The boom links a drone's arm joint to its pair of motors. Count from its inner end.

There a joint fitting is glued in; its spigot will be cut to suit your bore and goes 40 mm deep. Two clamps, each 8 mm wide, grip the outside at 224 and 331 mm. Their seats are octagonal: 35 mm across flats, corners bevelled by 7 mm. The motor axis lies at 395 mm, and I want the arm to bear 515 N upward there.

Power comes through the boom. On each side two 5 mm leads and a thin one must leave it at about 195 mm, with 6.8 mm plugs already fitted and without chafing. Price matters more than the last 100 g. Rain and dust; 240 a year.

Bending is greatest at the joint: 515 N x 395 mm = 203 N m. An octagonal tube, 35 mm across with a 2 mm wall, has a section modulus of about 2,165 mm³, so the stress is 94 MPa. For 6061-T6 that is well below yield. Carbon tube would save about 90 g a boom and cost more, so aluminium stays.

Tube extruded to order is sawn to 337 mm. The outer clamp ends at 335 mm and so grips over its full width.

The leads leave through a 40 x 16 mm slot in each side, centred at 195 mm. The sides are the right place: the slots lie round the neutral axis in lift and take less than 4% of the stiffness there. The size takes a stock oval grommet, which protects the leads, and lets the plugs through one after another. The slots are milled through both walls, and the tube is then anodised.

CAD program (FreeCAD, mm):

```python
"""Boom. z = 0 is its inner end, z runs outward and y up. BOOM_FROM, BOOM_TO and SLOT_X count from the drone's centre, 305 mm further in."""

import math
import FreeCAD as App
import Part
from FreeCAD import Vector

TUBE, TUBE_BEVEL, TUBE_R = 35, 7, 3
TUBE_WALL = 2
BOOM_FROM, BOOM_TO = 305, 642
SLOT_X, SLOT_L, SLOT_W = 500, 40, 16  # the leads leave the boom here


def octagon(w, h, bevel, wall=0):
    """Corners of a bevelled rectangle, or of the outline that lies wall inside it."""
    x, y, c = w / 2 - wall, h / 2 - wall, bevel - wall * (2 - math.sqrt(2))
    return [(x, c - y), (x, y - c), (x - c, y), (c - x, y), (-x, y - c), (-x, c - y), (c - x, -y), (x - c, -y)]


def prism(corners, length):
    points = [Vector(x, y, 0) for x, y in corners]
    return Part.Face(Part.makePolygon(points + points[:1])).extrude(Vector(0, 0, length))


def tube(w, h, bevel, radius, wall, length):
    outer = prism(octagon(w, h, bevel), length)
    long_edges = [e for e in outer.Edges if e.BoundBox.ZLength > length / 2]
    outer = outer.makeFillet(radius, long_edges)
    return outer.cut(prism(octagon(w, h, bevel, wall), length))


def slot(x, z, length, width, depth):
    """Upright slot with round ends, centred on height z, cut from x along +x."""
    r = width / 2
    low, high = z - length / 2 + r, z + length / 2 - r
    a, b = Vector(x, r, low), Vector(x, r, high)
    c, d = Vector(x, -r, high), Vector(x, -r, low)
    outline = Part.Wire([
        Part.LineSegment(a, b).toShape(),
        Part.Arc(b, Vector(x, 0, high + r), c).toShape(),
        Part.LineSegment(c, d).toShape(),
        Part.Arc(d, Vector(x, 0, low - r), a).toShape(),
    ])
    return Part.Face(outline).extrude(Vector(depth, 0, 0))


boom = tube(TUBE, TUBE, TUBE_BEVEL, TUBE_R, TUBE_WALL, BOOM_TO - BOOM_FROM)
boom = boom.cut(slot(-TUBE, SLOT_X - BOOM_FROM, SLOT_L, SLOT_W, 2 * TUBE))

result = boom
Part.show(result)
```
